A router table, 1,320 mm deep, needs a top that clamps can grip anywhere along its depth. It is made up of parallel strips at a pitch of 102 mm on a flat steel plate.

- Neighbouring strips form a T-slot with a 10 mm throat for nuts 22 mm long, 16 wide and 7 high below the throat, with a neck 5 high.
- The plate has M6 threads under each strip's centre line, at mid-depth and 560 mm either side.
- A PVC facing, 92 mm wide and 6 thick, slides on from the end. Its two dovetails lie 23 mm either side of the centre, 9.85 mm wide at the neck, 12.85 at the foot and 2.35 deep. It must lie hard on the strip, over the end screws; the middle screw's head pins it. The finished machine then skims up to 3 mm off its top.
- An M8 clamp pulls up to 5 kN. Its heel and the work press back down on the strips close beside the bolt.
- 1,000 strips a year, in dust and chips.

A constant section, 1,320 m of it a year, suits an extrusion die. The bars are sawn, drilled and anodised.

The strip is 92 mm wide, which leaves the 10 mm throat at a pitch of 102. Its top is 6 mm thick and stands on four legs 9 mm high, so the 7 mm nut slides freely underneath. The outer legs stand 4 mm in from the edges and make the slot 18 mm wide below. They also keep the lip short: 2.5 kN on each side acts 2.5 mm from the leg, and over the nut's 22 mm length that is 6,250 / 132 = 47 MPa.

The inner legs leave a 10 mm channel for the M6 screws. The end holes are countersunk to 13.5 mm, so their heads lie below the facing. The middle hole is for a screw whose head stands in the facing and pins it there. An M6 button head is 3.3 mm high and a full skim leaves only 3 mm of facing, so on a plain hole the cutter would strike steel. A counterbore 11 mm wide and 1 mm deep puts the head 0.7 mm below the skimmed top, with 2.3 mm of it still in the facing, and leaves 5 mm of metal under it. Two dovetail grooves, 2.5 mm deep, leave 3.5 mm of metal.

CAD program (OpenSCAD, mm):

```openscad
// Slat.

$fn = 96;
eps = 0.01;

CLEAR_6 = 6.6;
TABLE_D = 1320;
SLAT_W = 92;
SLAT_H = 15;
SLAT_LIP = 6;
DOVETAIL_X = 23;
DOVETAIL = [10, 13, 2.5];  // neck, foot, depth
SLAT_SCREW_YS = [-560, 560];

function mirrored(half) =
    concat(half, [for (i = [len(half) - 1 : -1 : 0]) [-half[i][0], half[i][1]]]);

// The right one, from its outer side to its inner.
function dovetail(top) =
    let (neck = DOVETAIL[0], foot = DOVETAIL[1], depth = DOVETAIL[2])
    [
        [DOVETAIL_X + neck / 2, top],
        [DOVETAIL_X + foot / 2, top - depth],
        [DOVETAIL_X - foot / 2, top - depth],
        [DOVETAIL_X - neck / 2, top]
    ];

WEB_Z = SLAT_H - SLAT_LIP;
SLAT_SECTION = mirrored(concat(
    [
        [5, WEB_Z], [5, 0], [10, 0], [10, WEB_Z],
        [36, WEB_Z], [36, 0], [42, 0], [42, WEB_Z],
        [SLAT_W / 2, WEB_Z], [SLAT_W / 2, SLAT_H]
    ],
    dovetail(SLAT_H)
));
SLAT_COUNTERSINK = 13.5;
PIN_COUNTERBORE = [11, 1];  // sinks the middle screw's head below the skimmed facing

// A hole down from z = 0, open at the top.
module hole(d, depth) {
    translate([0, 0, -depth])
        cylinder(d = d, h = depth + eps);
}

// A 90 degree countersink down from z = 0.
module countersink(d) {
    translate([0, 0, -d / 2])
        cylinder(r1 = 0, r2 = d / 2 + eps, h = d / 2 + eps);
}

difference() {
    rotate([90, 0, 0])
        linear_extrude(height = TABLE_D, center = true)
            polygon(SLAT_SECTION);

    for (y = SLAT_SCREW_YS)
        translate([0, y, SLAT_H]) {
            hole(CLEAR_6, SLAT_LIP + eps);
            countersink(SLAT_COUNTERSINK);
        }

    translate([0, 0, SLAT_H]) {
        hole(CLEAR_6, SLAT_LIP + eps);
        hole(PIN_COUNTERBORE[0], PIN_COUNTERBORE[1]);
    }
}
```
